The rear half and foot of a phone gimbal's handle, 60,000 a year, for dry use. Measured from the underside on the pan axis, z up and y toward the thumb, it holds a 1 mm board (front at y 7.6, z 43 to 124, holes at x ±7.1, z 76 and x ±6.8, z 112), an 18.6 x 68 mm cell on y -2.35 from z 18, 6.6 mm keys at x ±4.6, z 86 and x 0, z 75.6, a joystick at z 100, a zoom slider at z 66.5, a light guide whose three 1.4 mm pins stand 2.8 mm apart at z 109, a 12.35 x 6.5 mm side plug at y 6, z 96, and a tripod nut, 9 mm across with an 11 mm flange, from z 0.3 to 7.8, with a 1 mm rubber sole round it. A front cover meets it at y 0, with screws at x ±11, z 106.5 and x 0, z 13.3; a motor housing, its bore tapering from 35.5 mm at z 115 to 35.3 mm at z 124, is screwed on at x ±4.5, z 120; its power key reaches in to a switch on the board's front at x 10.2, z 121.6. The housing brings 0.5 N m of bending, and the nut 130 N of pull.

Nearly everything goes in from the front, so the shell opens that way and one core forms its room, bosses and ribs. I mould it in PA6-GF30 with a 2.4 mm wall, parted at the widest line.

The housing's bore fits over a half-round spigot at the back, which locates it and shares the bending with the two screws there. Bosses 4.2 mm across with 1.6 mm pilots carry the board. Two ribs, at z 24 and 38, cradle the cell below it. A 1.2 mm lip from z 22 to 87 lines up the cover.

A slide from below cores the foot and carries the nut on a pin, so the nut is moulded in. Its flange bears on 31 mm² of plastic, which gives 4 MPa at 130 N. Four ribs tie the 15 mm boss round it to the foot's wall; boss and rim stay hard, as the seat for a tripod. The side recess is 13 mm wide at its back and runs from the seam to y 9.5, to clear the plug, whose edge lies at y 9.25.

CAD program (CadQuery, mm):

```python
"""Grip shell."""

from math import copysign, cos, radians, sin, tan
import cadquery as cq

DRAFT = 0.75
SHUT_OFF = 3.5
SCREW_L = 6
PILOT_D, CLEAR_D, WELL_D, BOSS_D, TUBE_D = 1.6, 2.3, 4.2, 4.2, 6.4
GRIP_ROWS = [(0, 12.3, 15.7, 14, 2.6, 2.7), (30, 12.8, 15.3, 16, 2.5, 2.8), (60, 13.3, 15, 18, 2.4, 3), (85, 13.7, 14.8, 19, 2.3, 3), (96, 14.2, 14.4, 18.9, 2.2, 2.9),
             (102, 14.9, 14.4, 18.6, 2.1, 2.6), (106, 15.9, 14.8, 18.4, 2, 2.3), (109, 17.4, 15.7, 18.7, 2, 2.1), (112, 19.8, 17.3, 20, 2, 2), (116, 24, 21.2, 23, 2, 2), (122, 31, 29, 29, 2, 2)]
GRIP_WALL, GRIP_FRONT_WALL, GRIP_BORE = 2.4, 3, 32
FOOT_R, FOOT_CUT = 4, 0.3  # the foot's rounding, and what the floor takes off it
FOOT_Z, FOOT_CORNER, FOOT_ROOF = 9.3, 11, 7.8  # the cover's lower seam; the pocket under it
FLARE_Z, COLLAR_Z, SEAM_Z, SEAM_SLOPE = 106, 111, 117.5, 0.14  # the grip sweeps out into the collar's cone; the pan housing's seam falls to the back
NECK_R, NECK_TOP = 17.65, 124.5  # the shell's spigot in the back of the pan housing
LIP, LIP_Z = 1.2, (22, 87)  # the step between shell and cover
GRIP_SCREWS, FOOT_SCREW_Z, SCREW_FLOOR = [(-11, 106.5), (11, 106.5)], 13.3, 1.3
HOUSING_SCREWS, HOUSING_SCREW_Y = [(-4.5, 120), (4.5, 120)], 18.4
CELL_D = 18.6
CELL_Y = -2.35
CRADLES_BACK = (24, 38)
RIB = 1.2
TRIPOD_THREAD = 6.35
NUT_D, NUT_L, NUT_SUNK, NUT_FLANGE_D, NUT_FLANGE_T = 9, 7.5, 0.3, 11, 1.5  # moulded in
NUT_BOSS_D, NUT_SEAT_D, SOLE_T, SOLE_INSET, FOOT_WALL = 15, 12, 1, 3.1, 3.8  # boss and rim are the hard seat for a tripod
MAIN_Y = 7.6
MAIN_T = 1
MAIN_Z = (43, 124)
MAIN_SCREWS = [(-7.1, 76), (7.1, 76), (-6.8, 112), (6.8, 112)]
USB_Z = 96
USB_HALF = 5.6
USB_EDGE = -13.3
USB_MOUTH, USB_Y, USB_ROOM = -13.6, 6, (13, 7)  # room for the largest plug of the USB Type-C standard, 12.35 x 6.5
KEYS = [(-4.6, 86), (4.6, 86), (0, 75.6)]
KEY_D = 6.6
KEY_SEAT = 15.5
STICK_Z = 100
STICK_HOLE = 9
ZOOM_Z = 66.5
ZOOM_TRAVEL = 1.5
ZOOM_SEAT = 14.6
ZOOM_KNOB = (6, 3.6)
LAMP_Z, LAMP_PITCH, LAMP_D = 109, 2.8, 1.6  # three indicators
HOUSING_R = 20.5
HOUSING_WIDEST = 135.3
HOUSING_TAPER = 0.06


def polar(r, angle):
    return r * cos(radians(angle)), r * sin(radians(angle))


def slab(x0, x1, y0, y1, z0, z1, draft=0, r=0):
    """A block raised from z0 to z1, slimmer toward z1 by the draft; r rounds its upright edges."""
    ends = []
    for z, t in ((z0, 0), (z1, abs(z1 - z0) * tan(radians(draft)))):
        corners = [(x0 + t, y0 + t), (x1 - t, y0 + t), (x1 - t, y1 - t), (x0 + t, y1 - t)]
        end = cq.Wire.makePolygon([cq.Vector(x, y, z) for x, y in corners], close=True)
        ends.append(end.fillet2D(r - t, end.Vertices()) if r else end)
    return cq.Workplane(obj=cq.Solid.makeLoft(ends, True))


def spun(*corners):
    """A section (r, z) turned about z."""
    return cq.Workplane("XZ").polyline(corners).close().revolve(360, (0, 0, 0), (0, 1, 0)).rotate((0, 0, 0), (0, 0, 1), 45)


def post(d, z0, z1, draft=0, at=(0, 0)):
    """Round, d across at z0, slimmer toward z1 by the draft (wider, if that is negative)."""
    return spun((0, z0), (d / 2, z0), (d / 2 - abs(z1 - z0) * tan(radians(draft)), z1), (0, z1)).translate((*at, 0))


def across(x0, x1, z0, z1, y0, y1, draft=0, r=0):
    """A block drawn in x and z, raised along y."""
    return slab(x0, x1, z0, z1, -y0, -y1, draft, r).rotate((0, 0, 0), (1, 0, 0), 90)


def centred(w, h, y0, y1, draft=0, r=0, x=0, z=0):
    """A block along y, w by h about (x, z)."""
    return across(x - w / 2, x + w / 2, z - h / 2, z + h / 2, y0, y1, draft, r)


def peg(d, y0, y1, draft=0, at=(0, 0)):
    """A post along y, at (x, z)."""
    return post(d, -y0, -y1, draft, at).rotate((0, 0, 0), (1, 0, 0), 90)


def sideways(corners, x0, x1):
    """An outline drawn in y and z, raised along x."""
    return cq.Workplane("YZ", origin=(x0, 0, 0)).polyline(corners).close().extrude(x1 - x0)


def oval(z, half, front, back, front_n, back_n):
    """A section of the grip: two half superellipses, widest at y = 0."""
    points, ways = [], []
    for k in range(3, 27):
        c, s = polar(1, 15 * k)
        depth, n = (back, back_n) if s > 0 else (front, front_n)
        size = (abs(c) ** n + abs(s) ** n) ** (-1 / n)
        points.append(cq.Vector(half * c * size, depth * s * size, z))
        way = cq.Vector(-copysign(abs(s) ** (n - 1), s) / depth, copysign(abs(c) ** (n - 1), c) / half, 0)
        ways.append(way.normalized() * ((half + depth) * 0.14))
    return cq.Wire.assembleEdges([cq.Edge.makeSpline(points, tangents=ways, periodic=True, parameters=list(range(25)), scale=False)])


def row_at(rows, z):
    """The row at height z, on a curve through the rows that never overshoots them."""
    rates = [[(v - u) / (b[0] - a[0]) for u, v in zip(a, b)] for a, b in zip(rows, rows[1:])]
    slopes = [rates[0], *([2 * p * q / (p + q) if p * q > 0 else 0 for p, q in zip(a, b)] for a, b in zip(rates, rates[1:])), rates[-1]]
    k = max([0, *(i for i, row in enumerate(rows[:-1]) if row[0] <= z)])
    h = rows[k + 1][0] - rows[k][0]
    t = (z - rows[k][0]) / h
    return [(1 + 2 * t) * (1 - t) ** 2 * a + t * (1 - t) ** 2 * h * p + t * t * (3 - 2 * t) * b + t * t * (t - 1) * h * q
            for a, b, p, q in zip(rows[k], rows[k + 1], slopes[k], slopes[k + 1])]


def lofted(rows, heights):
    return cq.Workplane(obj=cq.Solid.makeLoft([oval(*row_at(rows, z)) for z in heights]))


def grip_body(wall=0.0):
    """The grip's skin, or what lies a share of its wall further in; that runs on up through the spigot."""
    if not wall:
        body = lofted(GRIP_ROWS, [-FOOT_CUT, *range(8, 96, 8), 94, 99, *range(103, 116, 3), 118, 122])
        return body.edges("<Z").fillet(FOOT_R)
    front, r = wall * GRIP_FRONT_WALL / GRIP_WALL, GRIP_BORE / 2 + (GRIP_WALL - wall) * 0.6
    rows = [(z or -2, half - wall, ahead - (front if z < 90 else wall), back - wall, *full) for z, half, ahead, back, *full in GRIP_ROWS if z <= FLARE_Z]
    return lofted([*rows, (114, r - 0.2, r - 0.9, r, 2, 2), (119, r, r, r, 2, 2), (NECK_TOP + 4, r, r, r, 2, 2)], range(-2, 129, 5))


def housing_radius(z):
    return HOUSING_R - (HOUSING_WIDEST - z) * HOUSING_TAPER


def under_seam():
    return sideways([(-30, -1), (30, -1), (30, SEAM_Z - 30 * SEAM_SLOPE), (-30, SEAM_Z + 30 * SEAM_SLOPE)], -30, 30)


def grip_blank():
    """Grip, collar and spigot as one solid; the collar's lower edge is where the grip's sweep runs out of its cone."""
    high = SEAM_Z + 6
    neck = post(2 * NECK_R, COLLAR_Z + 3.3, NECK_TOP + 1, DRAFT).intersect(
        sideways([(-30, 100), (30, 100), (30, NECK_TOP - 1), (0, NECK_TOP), (-30, NECK_TOP - 1)], -30, 30))
    return (
        grip_body()
        .intersect(spun((0, 0), (25, 0), (25, FLARE_Z - 2), (housing_radius(FLARE_Z), FLARE_Z), (housing_radius(high), high), (0, high)))
        .intersect(under_seam())
        .union(neck)
    )


def cover_side():
    """All that the grip cover's seam cuts off the grip."""
    rise = 15 * tan(radians(SHUT_OFF))
    side = sideways([(-30, FOOT_Z - rise), (0, FOOT_Z + rise), (0, 140), (-30, 140)], -30, 30)
    return side.edges(cq.selectors.NearestToPointSelector((0, 0, FOOT_Z + rise))).fillet(FOOT_CORNER)


def over_floor():
    return sideways([(-30, FOOT_Z - 0.2), (30, FOOT_Z + 1.8), (30, 140), (-30, 140)], -30, 30)


def grip_room():
    return grip_body(GRIP_WALL).intersect(over_floor())


def cradle(z, y0, y1):
    """A rib across the grip that is hollowed to the cell."""
    return centred(40, RIB - 0.2, y0, y1, -0.6, z=z).cut(post(CELL_D + 0.1, z - 2, z + 2, at=(0, CELL_Y)))


def power_notch():
    low, deep = SEAM_Z + 1.05, MAIN_Y + MAIN_T
    return sideways([(-1, low - (deep + 1) * tan(radians(SHUT_OFF))), (deep, low), (deep, 140), (-1, 140)], 10, 40)


def usb_notch():
    """For the socket and its board; wider outside the socket's mouth, and deeper inside, where the shield's legs come through."""
    low, high, back, (long, wide) = USB_Z - USB_HALF - 0.4, USB_Z + USB_HALF + 0.4, MAIN_Y + MAIN_T, USB_ROOM
    deep = USB_Y + wide / 2
    mouth = long / 2 + (deep + 1) * tan(radians(SHUT_OFF))
    plug = sideways([(-1, USB_Z - mouth), (deep, USB_Z - long / 2), (deep, USB_Z + long / 2), (-1, USB_Z + mouth)], -40, 0)
    return (
        across(USB_MOUTH - 1, -9, low, high, -1, back + 0.2, 1)
        .union(across(USB_EDGE + 1.2, -9.2, low + 0.3, high - 0.3, back, back + 1.3, 1))
        .union(plug.intersect(across(-50, USB_MOUTH + 0.1, 80, 110, -1, deep + 1, 0.55)))
    )


def foot_well():
    return peg(WELL_D, SCREW_FLOOR, 25, -DRAFT, (0, FOOT_SCREW_Z))


def foot_outline(z, inset):
    _, half, front, back, *full = GRIP_ROWS[0]
    return oval(z, half - inset, front - inset, back - inset, *full)


def foot_pocket():
    """Cored from below round the tripod nut's boss and its four ribs, and closed by the sole."""
    core = cq.Solid.makeLoft([foot_outline(-1, FOOT_WALL - 0.1), foot_outline(FOOT_ROOF, FOOT_WALL + 0.1)], True)
    sole = cq.Solid.extrudeLinear(foot_outline(-1, SOLE_INSET), [], cq.Vector(0, 0, SOLE_T + 1))
    return (
        cq.Workplane(obj=core)
        .union(cq.Workplane(obj=sole))
        .cut(post(NUT_SEAT_D, 0, 2 * SOLE_T, -DRAFT))
        .cut(post(NUT_BOSS_D, SOLE_T, FOOT_ROOF + 1, -DRAFT))
        .cut(slab(-RIB / 2, RIB / 2, -20, 20, SOLE_T, 10, -0.6))
        .cut(slab(-20, 20, -RIB, RIB, SOLE_T, 10, -0.6))
        .union(post(NUT_D, -0.5, NUT_SUNK))
    )


def flange_rooms():
    """Behind the keys and the slider."""
    return [*[peg(KEY_D + 2.2, KEY_SEAT, 11, -DRAFT, p) for p in KEYS],
            centred(ZOOM_KNOB[0] + 6 * ZOOM_TRAVEL + 1.4, 6.4, ZOOM_SEAT, 11, -DRAFT, 1, z=ZOOM_Z)]


def nut_pin():
    """The pin that holds the tripod nut in the mould leaves a hollow over it."""
    return post(TRIPOD_THREAD, 0, NUT_SUNK + NUT_L + 0.4)


def nut_section():
    """The tripod nut's outside as (r, z), from its mouth to its flange."""
    r, flange = NUT_D / 2, NUT_FLANGE_D / 2
    return [(r, 0), (r, NUT_L - NUT_FLANGE_T), (flange, NUT_L - NUT_FLANGE_T), (flange, NUT_L)]


back, wall, inside = MAIN_Y + MAIN_T, 21, row_at(GRIP_ROWS, FOOT_Z + FOOT_CORNER)[1] - GRIP_WALL + 0.1

fittings = peg(TUBE_D, 0, wall, -DRAFT, (0, FOOT_SCREW_Z)).union(across(-1.5, 1.5, FOOT_Z, FOOT_SCREW_Z - 2.5, 0, wall, -DRAFT))
for x, z in GRIP_SCREWS:
    fittings = fittings.union(peg(BOSS_D + 0.2, 0, wall, -DRAFT, (x, z)))
    fittings = fittings.union(across(*sorted((x, 2 * x)), z - 1.7, z + 1.7, 0, wall, -DRAFT))
for p in MAIN_SCREWS:
    fittings = fittings.union(peg(BOSS_D, back, wall, -DRAFT, p))
for p in HOUSING_SCREWS:
    fittings = fittings.union(peg(BOSS_D, HOUSING_SCREW_Y - SCREW_L - 0.4, wall, -DRAFT, p))
for z in CRADLES_BACK:
    fittings = fittings.union(cradle(z, 0.5, wall))
for x in (-10, 10):  # the board's lower end rests here
    fittings = fittings.union(centred(6, RIB - 0.2, back, wall, -0.6, x=x, z=MAIN_Z[0] + 6))
fittings = (
    fittings
    .union(centred(19, 9.6, KEY_SEAT, wall, -DRAFT, 4.7, z=KEYS[0][1]))  # seats of keys, slider and light guide
    .union(peg(KEY_D + 2.4, KEY_SEAT, wall, -DRAFT, KEYS[2]))
    .union(centred(15, 7, ZOOM_SEAT, wall, -DRAFT, 1, z=ZOOM_Z))
    .union(centred(10, 4, KEY_SEAT, wall, -DRAFT, 1, z=LAMP_Z))
)

lip = grip_body(GRIP_WALL / 2 + 0.1).intersect(slab(-30, 30, -LIP, 1, *LIP_Z))
shell = (
    grip_blank()
    .cut(cover_side().cut(lip))
    .cut(grip_room().cut(fittings))
    .cut(across(-inside, inside, 0, FOOT_Z + FOOT_CORNER + 1, 0, -wall, -DRAFT).intersect(over_floor()))
    .cut(foot_pocket())
    .cut(usb_notch())
    .cut(power_notch())
    .cut(foot_well())
    .cut(peg(CLEAR_D, -1, 2, at=(0, FOOT_SCREW_Z)))
    .cut(spun((0, 0), *nut_section(), (0, NUT_L)).translate((0, 0, NUT_SUNK)))
    .cut(nut_pin())
)
for p in GRIP_SCREWS:
    shell = shell.cut(peg(PILOT_D, -1, 7, at=p))
for p in MAIN_SCREWS:
    shell = shell.cut(peg(PILOT_D, back - 1, MAIN_Y + SCREW_L + 0.5, at=p))
for p in HOUSING_SCREWS:
    shell = shell.cut(peg(PILOT_D, 10, wall, at=p))
for p in KEYS:
    shell = shell.cut(peg(KEY_D + 0.3, KEY_SEAT - 1, wall, DRAFT / 2, p))
shell = shell.cut(peg(STICK_HOLE, 14, wall, at=(0, STICK_Z)))
zoom_slot = (
    cq.Workplane("XZ", origin=(0, wall, ZOOM_Z))
    .rect(ZOOM_KNOB[0] + 2 * ZOOM_TRAVEL + 0.3, ZOOM_KNOB[1] + 0.3)
    .extrude(wall - ZOOM_SEAT + 1)
    .edges("|Y")
    .fillet(1)
)
shell = shell.cut(zoom_slot)
for room in flange_rooms():
    shell = shell.cut(room)
for k in (-1, 0, 1):
    shell = shell.cut(peg(LAMP_D, KEY_SEAT - 1, wall, at=(k * LAMP_PITCH, LAMP_Z)))

result = shell
```
